An electronics tray slides into a sealed tube and is held only at its rear end, by this part, which joins the tray's two rails to the tube's end flange.

Datum: the flange's inner face, on the tube's axis, y up.
- Flange: bore 104 mm, outside 122 mm; four M3 threads on a 56 mm radius, at 45 degrees to the vertical.
- Rails: 10 mm square aluminium, centred at x = ±50, y = -8 mm, with an M3 thread in each end. They start at this part's front.
- It must pass a 122 mm bore.
- Wires from the end cap run through, out to 47 mm from the axis everywhere except at the rails.
- The tray weighs about 1 kg, centred some 105 mm ahead, and hangs free when the tube is off.
- At full load, 20 W of heat or more must pass from the rails to the flange.

Dry inside. 100 a year.

Heat decides the material: what the rails bring has to cross this part into the flange, so it is aluminium and lies flat between them. A flat ring with an odd opening is laser work, from 4 mm 5052 sheet, with the screw holes drilled in a jig.

The outside is 121 mm, which passes the bore with 0.5 mm all round. The opening is 100 mm across and leaves the wires free out to 50 mm. Only at the two rails do round lobes of 6.5 mm radius reach inward, to back the rails' ends.

The rail screws come from the flange side, and that face must lie flat on the flange. So their holes are countersunk, which 4 mm of sheet allows. The four flange screws go in from the tray side through plain 3.4 mm holes.

The hanging tray makes about 1 N m, half at each rail. On a lobe 13 mm wide and 4 mm thick, less its countersunk hole, that is about 30 MPa.

The model, in build123d:

```python
"""Rear bulkhead. Carries the tray, and leads its heat to the flange. z = 0 is its front, where the rails start; the flange's inner face is at z = 4."""

import math
from build123d import *

SIDES = (-1, 1)  # left and right, seen from the flange
CLEAR = {2: 2.4, 2.5: 2.9, 3: 3.4, 4: 4.5, 5: 5.5, 6: 6.6, 8: 8.2, 10: 10.2}  # clearance holes; 8 and 10 are for sealed fittings
SINK_D = {3: 6.7, 5: 11.2}  # countersinks for ISO 10642


def ring(radius, count, start=0):
    return [(radius * math.cos(a := math.radians(start + k * 360 / count)), radius * math.sin(a)) for k in range(count)]


HULL_BORE = 104
TRAY_SCREW_R = 56
BULKHEAD_D = 121
BULKHEAD_T = 4
RAIL = 10
RAIL_X = 50
TRAY_T = 3
RAIL_Z = -TRAY_T - RAIL / 2
TRAY_HOLES = ring(TRAY_SCREW_R, 4, 45)
RAILS = [(s * RAIL_X, RAIL_Z) for s in SIDES]


def rear_bulkhead_sketch():
    with BuildSketch() as bulkhead:
        Circle(BULKHEAD_D / 2)
        with BuildSketch(mode=Mode.PRIVATE) as opening:
            Circle(HULL_BORE / 2 - 2)
            with Locations(*RAILS):
                Circle(6.5, mode=Mode.SUBTRACT)
        add(opening.sketch, mode=Mode.SUBTRACT)
    return bulkhead.sketch


with BuildPart() as bulkhead:
    extrude(rear_bulkhead_sketch(), BULKHEAD_T)
    with Locations(*TRAY_HOLES):
        Hole(CLEAR[3] / 2)
    with Locations(*[(x, y, BULKHEAD_T) for x, y in RAILS]):
        CounterSinkHole(CLEAR[3] / 2, SINK_D[3] / 2, counter_sink_angle=90)

result = bulkhead.part
```
